- This piece meters all the air of a small engraving pen, and is the metal half of its shut-off valve.
- It sits in the front face of a brass stem, which is the datum: a 4 mm H7 bore, 4.5 mm deep, with air arriving from behind.
- Opposite is a flat rubber pad, 4.8 mm across its flat. With the valve shut, the pad's free face would lie 0.2 mm ahead of the stem's face. The rubber needs 0.3 mm of squeeze to seal, and the stem's face must not touch it.
- Flow: under 70 L/min of free air at 6.2 bar.
- Load: at 8 bar, air pushes the piece out of its bore with 10 N.
- Air is filtered and oiled.
- Quantity: 5,000 a year.

Flow fixes the hole. At 6.2 bar, 1 mm passes about 53 L/min with a coefficient of 0.8, and even a perfect hole would stay just under 70.

The nozzle stands 0.5 mm proud of the stem's face. It enters the rubber by 0.3 mm and leaves the face 0.2 mm clear. Its rim is 1.8 mm across, a land of 0.4 mm round the hole, so a light squeeze closes it. Behind the rim it widens at 45° to 2.8 mm, which backs up the thin land.

It is turned and drilled from brass bar, and the nozzle is cut after parting, so that the sealing rim is a clean turned face. The 4.032 mm outside is a press fit over 3.4 mm, against the 10 N. The last 0.6 mm tapers to 3.7 mm and leads it into the bore.

CAD program (FreeCAD, mm):

```python
"""Feed jet. Its origin is in the stem's front face, and z runs into the bore."""

import FreeCAD as App
import Part
from FreeCAD import Vector

EDGE = 0.3                                   # the lead-in ends this much under the bore's diameter
FEED_D, JET_BORE, JET_L, JET_PRESS = 1, 4, 4, 0.032
NOZZLE_D, NOZZLE_L = 1.8, 0.5                # a raised seat, which shuts 8 bar with a light squeeze

# (diameter, z)
JET_NOZZLE = [(NOZZLE_D, -NOZZLE_L), (NOZZLE_D + 2 * NOZZLE_L, 0)]
JET_OUTSIDE = [(JET_BORE + JET_PRESS, 0), (JET_BORE + JET_PRESS, JET_L - 0.6), (JET_BORE - EDGE, JET_L)]

outline = [(d / 2, z) for d, z in JET_NOZZLE + JET_OUTSIDE]

points = [(FEED_D / 2, -NOZZLE_L)] + outline + [(FEED_D / 2, JET_L)]
profile = Part.makePolygon([Vector(x, 0, z) for x, z in points + points[:1]])
jet = Part.Face(profile).revolve(Vector(0, 0, 0), Vector(0, 0, 1), 360)

result = jet
Part.show(result)
```
